A toy car has two of these axles, front and rear the same, so 40,000 a year, used outdoors. From the axle's middle, it turns in 2.25 mm holes at 32.75 mm to each side, and the wheels' blind bores, 2.08 mm with ribs inside them on a 1.92 mm circle, reach out to 50 mm. On the rear axle a gear slides on from one end and must stop and grip in the middle: its bore is 2.48 mm, with ribs on 2.32 mm, and narrows through a 45° cone to 2.08 mm about 1.5 mm past the middle. Each wheel presses up with 13 N at 45.5 mm, and the gear brings 9.6 mN m at most.

The holes and wheel bores call for 2 mm wire, 100 mm long. Bending decides the material: 13 N on a lever of 12.75 mm gives 211 MPa, well within hard-drawn C45, while the torque adds only about 6 MPa.

The gear needs a stop that its narrow bore can't pass. Turning a whole axle down from thicker bar would waste metal and time. A header upsets the middle instead, to 2.4 mm over a length of 3 mm, which takes only about 1.4 mm more wire. The gear's ribs grip this seat by 0.08 mm, and its cone stops on the 45° ramp at the seat's end.

The seat is symmetrical, so the gear can go on from either end, and on the front axle it touches nothing. Chamfers of 0.3 mm lead the ends into the wheels. On smooth steel, the plastic ribs of the gear and the wheels would relax with time and might slip. So the seat has a fine, straight knurl, 2.4 mm across its crests so that the gear still goes on, and the last 6 mm at each end have one flush with the wire. Each knurl has 32 grooves, 0.06 mm deep, into which the plastic settles. They are at most 0.24 mm apart, so that every rib, 0.25 mm wide, meets at least one. With one groove to a rib, 9.6 mN m shears the gear's three acetal ribs at about 17 MPa, and a wheel's three of PP at about 9 MPa if that wheel takes it all, which is about half of what either plastic bears. The seat still measures 2.29 mm at the bottom of its grooves, so the plain wire beside it bends first. Nickel plating keeps off rust.

The part in CadQuery (millimetres):

```python
"""Axle."""

import math

import cadquery as cq

AXLE_D = 2
AXLE_L = 100
AXLE_CHAMFER = 0.3
AXLE_SEAT = (2.4, 3)  # diameter and length of the upset, knurled middle that the crown gear grips and stops on
AXLE_KNURL = 6  # at each end for the wheel; fine, straight and flush with the wire
KNURL_GROOVES = 32  # round the axle
KNURL_FLANK = 0.08  # of a square-cornered groove, which is so 0.06 deep


def left_and_right(half):
    """The whole outline from its half with y above 0."""
    return half + [(x, -y) for x, y in half[::-1] if y]


def axle_half():
    """Radius and place along the axle, from its middle to one end."""
    r, seat, end = AXLE_D / 2, AXLE_SEAT[0] / 2, AXLE_L / 2
    return [(seat, AXLE_SEAT[1] / 2), (r, AXLE_SEAT[1] / 2 + seat - r), (r, end - AXLE_CHAMFER), (r - AXLE_CHAMFER, end), (0, end)]


axle = (
    cq.Workplane("XZ")
    .polyline(left_and_right(axle_half()))
    .close()
    .revolve(360, (0, 0, 0), (0, 1, 0))
)
for start, d, length in ((-AXLE_L / 2, AXLE_D, AXLE_KNURL), (AXLE_L / 2 - AXLE_KNURL, AXLE_D, AXLE_KNURL),
                         (-AXLE_SEAT[1], AXLE_SEAT[0], 2 * AXLE_SEAT[1])):  # the seat's grooves run out through its ramps
    grooves = (
        cq.Workplane("XY")
        .workplane(offset=start)
        .polarArray(d / 2, 180 / KNURL_GROOVES, 360, KNURL_GROOVES)
        .polygon(4, KNURL_FLANK * math.sqrt(2))
        .extrude(length)
    )
    axle = axle.cut(grooves)

result = axle
```
